A rubber track 30 mm wide runs between two wheels 224 mm apart. When the robot crosses a kerb, the edge pushes the free span inward, and this part holds it up. Datum: midway between the wheels, at axle height.

- Inner belt teeth pass 52.0 mm from the axle line.
- It clips by hand onto two round columns of 6.5 mm at (±35.5, 25.5), between collars 10.4 apart.
- Keep clear of a camera box that reaches 19.5 mm from the axle line, of the 2.5 mm webs that tie it to the columns, and of 11 mm posts at (±45, 35).
- It carries the belt under a 7 kg robot.
- In a fall from 3 m the belt comes in by about 12 mm. The part must give way at about 550 N and spring back.
- Mud, grit, -20 to 50 °C.
- 400 a year.

Two demands pull apart: stiff enough for a loaded robot on an edge, soft enough to fold in a fall. The whole weight is 7 x 9.81 = 69 N, an eighth of the folding load, so one spring shape can do both.

I mould it in 65 D polyurethane, which stands grit and recovers after folding. At 400 a year a small two-part tool is reasonable, because the part is a flat outline 10 mm wide without undercuts.

A blade 2.8 mm thick runs 0.4 mm inside the belt's teeth. Its ends turn inward by 2 mm so that no tooth catches. Four legs of the same thickness carry it. They are bowed from the start, so they fold in a known direction; the 550 N is an estimate to be tested.

Each pair of legs ends in a fork of 11 mm round a 6.7 mm bore. The mouth is 5.6 mm wide, so it snaps over the 6.5 mm column.

CAD program (build123d, mm):

```python
"""Skid. A blade on four bowed legs; two forks snap over the core's columns."""

from build123d import *

PRINT_GAP = 0.2
CORE_SCREWS = [(y, z) for y in (-35.5, 35.5) for z in (-25.5, 25.5)]
COLUMN_D = 6.5
SKID_Z, SKID_W, SKID_T, SKID_FLAT, SKID_TIP, SKID_ROUND = 51.6, 10, 2.8, 44, (52, 2), 0.8  # the tip's place, and how far it is turned in
SKID_LEGS = [((35, 30), (32.5, 40), 38), ((31.5, 27), (20, 37), 12)]  # foot, knee, and the place under the blade
SKID_FORK, SKID_MOUTH = 11, 5.6
SUB = Mode.SUBTRACT

(tip, drop), middle, forks = SKID_TIP, SKID_Z - SKID_T / 2, CORE_SCREWS[1::2]
with BuildPart() as skid:
    with BuildSketch():
        with Locations((0, middle)):
            SlotCenterToCenter(2 * SKID_FLAT, SKID_T)
        for u in (-1, 1):
            SlotArc(Edge.make_line((u * SKID_FLAT, middle), (u * tip, middle - drop)), SKID_T)
            for foot, knee, top in SKID_LEGS:
                SlotArc(Edge.make_three_point_arc(*[(u * y, z) for y, z in (foot, knee, (top, middle))]), SKID_T)
        with Locations(*forks):
            Circle(SKID_FORK / 2)
        fillet([v for v in vertices() if v.Y < SKID_Z - SKID_T + 0.01 and abs(v.X) < SKID_FLAT - 1], SKID_ROUND)
        with Locations(*forks):
            Circle((COLUMN_D + PRINT_GAP) / 2, mode=SUB)
            half = [(SKID_MOUTH / 2, 0), (SKID_MOUTH / 2, -COLUMN_D / 2.5), (COLUMN_D / 2 + 1, -SKID_FORK / 2)]
            Polygon(*[(-y, z) for y, z in half], *half[::-1], align=None, mode=SUB)
    extrude(amount=SKID_W)

result = skid.part
```
